- One of two ground runners of a spraying drone that is hired out and landed hard.
- Datum: the runner's middle; it lies level, fore and aft.
- Two leg fittings slide on, centred 55 mm to each side of the middle. Each is 44 mm long with an 18.1 mm bore, and has an M3 cross bolt at its centre, 20 degrees off level.
- A soft foam sleeve, 138 mm long with a 17 mm bore, goes on each end outside the fittings, starting 78 mm from the middle. A rubber plug closes each end; it suits a 15 mm bore.
- Worst load: 380 N upward at one tip, half the machine in a 3 g landing.
- Mud, fertiliser, daily hosing.
- 6,000 a year.

A straight tube does this job, and a bent one is cheap to replace. The fittings call for 18 mm outside and the plugs for 15 mm inside, so the wall is 1.5 mm. The sleeves end 216 mm from the middle, which makes the tube 432 mm long.

The worst place is a fitting's outer mouth, 77 mm from the middle. There the tip load bends the tube with 380 x 0.139 = 53 N m. Over a section modulus of 296 mm³ that is 178 MPa. 6061-T6 yields at about 240 MPa or more, so I choose it over softer 6063.

Two 3.2 mm cross holes, at 55 mm each side, take the M3 bolts. They run 20 degrees off level, still near the neutral line of the bending, so they cost little strength. The tube is sawn, drilled in a jig and anodised against fertiliser.

The part in CadQuery (millimetres):

```python
"""Skid, drawn upright: z runs along it from its middle, and x along its cross bolts."""

import cadquery as cq

SKID_HALF = 216
LEG_D = 18
LEG_WALL = 1.5
LEG_Y = 55

tube = (
    cq.Workplane("XY", origin=(0, 0, -SKID_HALF))
    .circle(LEG_D / 2)
    .circle(LEG_D / 2 - LEG_WALL)
    .extrude(2 * SKID_HALF)
)

holes = (
    cq.Workplane("YZ", origin=(-LEG_D, 0, 0))
    .pushPoints([(0, LEG_Y), (0, -LEG_Y)])
    .circle(3.2 / 2)
    .extrude(2 * LEG_D)
)

result = tube.cut(holes)
```
